The rear bearing of a servo motor sets the encoder's gap, so its outer ring must not move endwise. Design the piece that clamps it from the winding side. Datum: the bearing's front face, on the axis, y up.

The bearing is a sealed 6202, 35 mm outside. It stands 0.2 mm proud of the flat shield face round it, which is 69 mm across. Four M3 x 8 screws come through the shield from behind, on a 50 mm circle at 45°, and end 3 mm in front of the datum. They can be reached only from behind. The inner ring and a 19 mm shaft neck turn inside.

A circuit board lies 5.4 mm in front of the datum, and the soldered wire ends of the 24 V coils stand 0.8 mm out of it toward the bearing. A lead bush, 14 x 6 mm, passes at (1.5, 27.5). The shaft can be pulled forward with 90 N. Service is at about 95 °C; 10,000 a year.

No nut can be held on the winding side, so the cap itself takes the threads. That decides a steel plate: DC01, 3 mm thick, blanked, then drilled and tapped M3 and zinc plated. The screws end flush with its front, and 2.4 mm stays free to the board. Some of the soldered wire ends lie in front of the ears; 1.6 mm stays free to them, which is ample at 24 V.

The 30 mm bore bears on the outer 2.5 mm of the ring and stays clear of everything that turns. The body is 42 mm across, with four ears 9 mm wide reaching out to the screws at 45°. Between the ears its edge stays 3.5 mm below the lead bush.

Since the ring stands 0.2 mm proud, the cap meets it before the shield and always clamps. When the screws are tight, the ears' tips come down on the shield, which limits how far they bend. The 90 N pull is only 23 N a screw.

The part in build123d (millimetres):

```python
"""Bearing cap. z = 0 is its front, on the winding side; the datum is its rear face, at z = 3."""

from math import cos, hypot, radians, sin
from build123d import *

CAP_T = 3
CAP_BORE = 30
CAP_D = 42
CAP_EAR_W = 9
CAP_PCD = 50
CAP_SCREWS = 4  # driven from the encoder's side into the cap, crosswise to 0.4 N m


def polar(r, angle):
    return r * cos(radians(angle)), r * sin(radians(angle))


CAP_SCREW_ANGLES = [360 / CAP_SCREWS * (k + 0.5) for k in range(CAP_SCREWS)]
CAP_SCREW_PLACES = [polar(CAP_PCD / 2, a) for a in CAP_SCREW_ANGLES]


def cap_outline():
    with BuildSketch() as outline:
        Circle(CAP_D / 2)
        for angle in CAP_SCREW_ANGLES[:CAP_SCREWS // 2]:
            SlotCenterToCenter(CAP_PCD, CAP_EAR_W, rotation=angle)
        fillet([v for v in outline.vertices() if abs(v.Y) > 1 and abs(hypot(v.X, v.Y) - CAP_D / 2) < 0.01], 2)
    return outline.sketch


with BuildPart() as cap:
    extrude(cap_outline(), CAP_T)
    Hole(CAP_BORE / 2)
    with Locations(*CAP_SCREW_PLACES):
        Hole(3 / 2)

result = cap.part
```
